A small robot's forearm turns about its own length. We need the piece that joins it to the roll reducer, 20 a year.

Use the forearm's end face as datum, on the common axis. The forearm has a 50 mm bore, 21 mm deep, and flat sides 36 mm from the axis; screws can enter through those sides at 6 and 15 mm depth. The reducer's output face lies 21 mm the other way. It is 45 mm across and stands 3 mm proud of the reducer's fixed 54 mm housing, with eight M3 threads and one 3 mm dowel on a 34 mm circle. Its spinning 18 mm hollow shaft stands 1 mm proud of that face.

A 12 mm cable tube must be held on the axis and reach back through the shaft. The joint must stop just past ±160°, against a pin in the reducer's flange, 32 mm from the axis. The pin is 6 mm thick and ends 19 mm from the datum; at mid-range it stands 45° clockwise from the dowel, seen from the reducer. Peak torque is 18 N m.

Everything here is concentric, so I turn it from 6061, then drill it and mill two flats. The spigot and the reducer recess keep both members on one axis.

The spigot is 49.96 mm in diameter and 20 mm long. Its wall is 4.5 mm, enough for six turns of M4, and four radial screws hold the forearm. At 18 N m each carries 18 / 0.025 / 4 = 180 N. They can be undone without opening the reducer joint.

At the other end a 45.04 mm recess, 2.5 mm deep, fits over the output. Eight M3 screws and the dowel pass through an 8 mm web. In its middle a 12 mm seat takes the cable tube, and a 22 mm relief, 2 mm deep, clears the spinning shaft.

The flange is 82 mm across, with flats at 36 mm that continue the forearm's sides. One M4 thread, 32 mm out, takes a screw whose head meets the stop pin.

The model, in FreeCAD:

```python
"""Collar."""

import FreeCAD as App
import Part
from FreeCAD import Vector

UP = (0, 0, 1)
SIDES = (-1, 1)


def at(x, y, z, way=UP):
    """A place whose z axis points along way: out of the face that a screw's head bears on."""
    return App.Placement(Vector(x, y, z), App.Rotation(Vector(*UP), Vector(*way)))


def turn(angle):
    return App.Placement(Vector(0, 0, 0), App.Rotation(Vector(*UP), angle))


def ring(place, pcd, count, start=0):
    return [place * turn(start + 360 * k / count) * at(pcd / 2, 0, 0) for k in range(count)]


PITCH = {2: 0.4, 2.5: 0.45, 3: 0.5, 4: 0.7, 5: 0.8, 6: 1, 8: 1.25, 10: 1.5, 16: 1}
TAP_DRILL = {2: 1.6, 2.5: 2.05, 3: 2.5, 4: 3.3, 5: 4.2, 6: 5, 8: 6.8, 10: 8.5, 16: 15}
CLEAR = {2: 2.4, 2.5: 2.9, 3: 3.4, 4: 4.5, 5: 5.5, 6: 6.6, 8: 9, 10: 11}
LEAD_IN = 0.5
PLAY = 0.02
HOLLOW_14 = dict(bolts=(34, 8, 22.5), pin=(34, 1, 0))
ROLL_LINER = (12, 1, 70)
FORE_Y = 36
COLLAR_X = 182
COLLAR = [(20.5, -20), (25 - PLAY, -20), (25 - PLAY, 0), (37, 0), (41, 4), (41, 16), (39, 18), (26, 18), (26, 23.5), (22.5 + PLAY, 23.5), (22.5 + PLAY, 21),
          (11, 21), (11, 19), (ROLL_LINER[0] / 2, 19), (ROLL_LINER[0] / 2, 13), (20.5, 13)]
COLLAR_STOP = turn(135) * at(32, 0, 18)
COLLAR_SCREWS = [at(side * 31, 0, x - COLLAR_X, (side, 0, 0)) for x in (167, 176) for side in SIDES]


def block(xs, ys, zs):
    return Part.makeBox(*(abs(b - a) for a, b in (xs, ys, zs)), Vector(min(xs), min(ys), min(zs)))


def bore(shape, places, d, depth):
    drill = Part.makeCylinder(d / 2, depth, Vector(0, 0, -depth))
    return shape.cut([drill.transformed(place.toMatrix()) for place in places])


def tap(shape, places, m, depth):
    """A blind thread, with the tap drill three pitches deeper."""
    shape = bore(shape, places, m, depth)
    return bore(shape, places, TAP_DRILL[m], depth + 3 * PITCH[m])


def broken(section):
    """A turned section with a lead-in on every square outside corner."""
    out = []
    for a, b, c in zip(section[-1:] + section, section, section[1:] + section[:1]):
        u, v = Vector(*b) - Vector(*a), Vector(*c) - Vector(*b)
        if b[0] and u.cross(v).z > 0 and abs(u.dot(v)) < 1e-6 and min(u.Length, v.Length) > 1.2:
            for way in (-u, v):
                p = Vector(*b) + way.normalize() * LEAD_IN
                out.append((p.x, p.y))
        else:
            out.append(b)
    return out


def turned(section):
    points = [Vector(r, 0, z) for r, z in broken(section)]
    half = Part.Face(Part.makePolygon(points + points[:1]))
    return half.revolve(Vector(0, 0, 0), Vector(0, 0, 1), 360)


collar = turned(COLLAR)
for side in SIDES:
    collar = collar.cut(block((side * FORE_Y, side * 50), (-50, 50), (0, 20)))
collar = bore(collar, ring(at(0, 0, 21), *HOLLOW_14["bolts"]), CLEAR[3], 8)
collar = bore(collar, ring(at(0, 0, 21), *HOLLOW_14["pin"]), 3, 8)
collar = tap(collar, [COLLAR_STOP], 4, 9.5)
collar = bore(collar, COLLAR_SCREWS, 4, 12)

result = collar.removeSplitter()
Part.show(result)
```
